- Job: raise and lower the pen carriage of a small drawing toy by 8 mm, through a moulded acetal rack.
- Motor: geared stepper, 30 N·mm rated and 34 N·mm peak at low speed; it turns at up to 90°/s. Its shaft is 5 mm across, with two flats 3 mm apart over the last 6 mm.
- Rack: module 0.7, pressure angle 20°, face 7 mm wide. Its distance from the shaft can be set to suit the pinion.
- The full lift must take under 1 s, with at least 4.5 N at the rack.
- A flange on the rack passes the shaft's free end, 0.5 mm from it.
- Dry indoor use, a lift at every gap between strokes, no upkeep.
- 100,000 a year, with no cutting after moulding.

Speed and force set the size between them. Eight millimetres in 1 s at 90°/s needs a pitch radius of at least 5.1 mm, and 4.5 N from 30 N·mm allows at most 6.7 mm. Seventeen teeth of module 0.7 give 5.95 mm: 0.86 s at top speed, and 5.0 N at low speed. Seventeen is also about where 20° teeth stop being undercut.

Both at once are not yet shown, as a stepper's torque falls with speed. A lift in 1 s takes 77°/s, and 4.5 N then takes 4.5 × 5.95 = 27 N·mm at that speed. Check this on the motor's torque curve, or by lifting a weight, before the mould is cut. If the motor falls just short, 16 teeth may still do: they need only 25 N·mm, but at 82°/s. If it can't give that either, it must be a stronger one.

I mould it in acetal, which runs dry against the rack. The pinion is 6 mm wide, the full length of the flats. At the 5.7 N peak the tooth stress is about 5.7 / (6 × 0.7 × 0.3) = 4.5 MPa, which is low for acetal. Each tooth is 0.06 mm thin for backlash.

The socket is 2.92 mm across its flats, a press fit on 3 mm, with a 0.3 mm lead-in at one end. About 2.6 mm of material stands between the socket and the tooth roots.

The model, in FreeCAD:

```python
"""Pinion."""

import math
import FreeCAD as App
import Part
from FreeCAD import Vector

SHAFT_D = 5
FLATS = 3
MODULE, TEETH, PRESSURE, BACKLASH, PINION_W = 0.7, 17, 20, 0.06, 6
PITCH_R = MODULE * TEETH / 2


def polar(r, degrees):
    return Vector(r * math.cos(math.radians(degrees)), r * math.sin(math.radians(degrees)), 0)


def line(a, b):
    return Part.LineSegment(a, b).toShape()


def arc(a, b, c):
    return Part.Arc(a, b, c).toShape()


def spline(points):
    curve = Part.BSplineCurve()
    curve.interpolate(points)
    return curve.toShape()


def shaft_socket():
    """The section that is pressed onto a motor's two flats."""
    r = SHAFT_D / 2 - 0.02
    y = (FLATS - 0.08) / 2
    x = math.sqrt(r ** 2 - y ** 2)
    return Part.Face(Part.Wire([
        line(Vector(-x, -y, 0), Vector(x, -y, 0)),
        arc(Vector(x, -y, 0), Vector(r, 0, 0), Vector(x, y, 0)),
        line(Vector(x, y, 0), Vector(-x, y, 0)),
        arc(Vector(-x, y, 0), Vector(-r, 0, 0), Vector(-x, -y, 0)),
    ]))


base, root, tip = PITCH_R * math.cos(math.radians(PRESSURE)), PITCH_R - 1.25 * MODULE, PITCH_R + MODULE
involute = lambda r: math.degrees(math.sqrt((r / base) ** 2 - 1) - math.acos(base / r))
half = lambda r: 90 / TEETH - math.degrees(BACKLASH / 2 / PITCH_R) + involute(PITCH_R) - involute(r)
radii = [base + (tip - base) * k / 4 for k in range(5)]

edges = []
for k in range(TEETH):
    at, step = 360 * k / TEETH, 360 / TEETH
    for way in (-1, 1):
        edges.append(line(polar(root, at + way * half(base)), polar(base, at + way * half(base))))
        edges.append(spline([polar(r, at + way * half(r)) for r in radii]))
    edges.append(arc(polar(tip, at - half(tip)), polar(tip, at), polar(tip, at + half(tip))))
    edges.append(arc(polar(root, at + half(base)), polar(root, at + step / 2), polar(root, at + step - half(base))))
profile = Part.Face(Part.Wire(Part.sortEdges(edges)[0]))

pinion = profile.extrude(Vector(0, 0, PINION_W))
pinion = pinion.cut(shaft_socket().extrude(Vector(0, 0, PINION_W)))

# the socket's edges on the bottom face
mouth = [
    e for e in pinion.Edges
    if abs(e.CenterOfMass.z) < 1e-4 and math.hypot(e.CenterOfMass.x, e.CenterOfMass.y) < SHAFT_D / 2
]
pinion = pinion.makeChamfer(0.3, mouth)

result = pinion
Part.show(result)
```
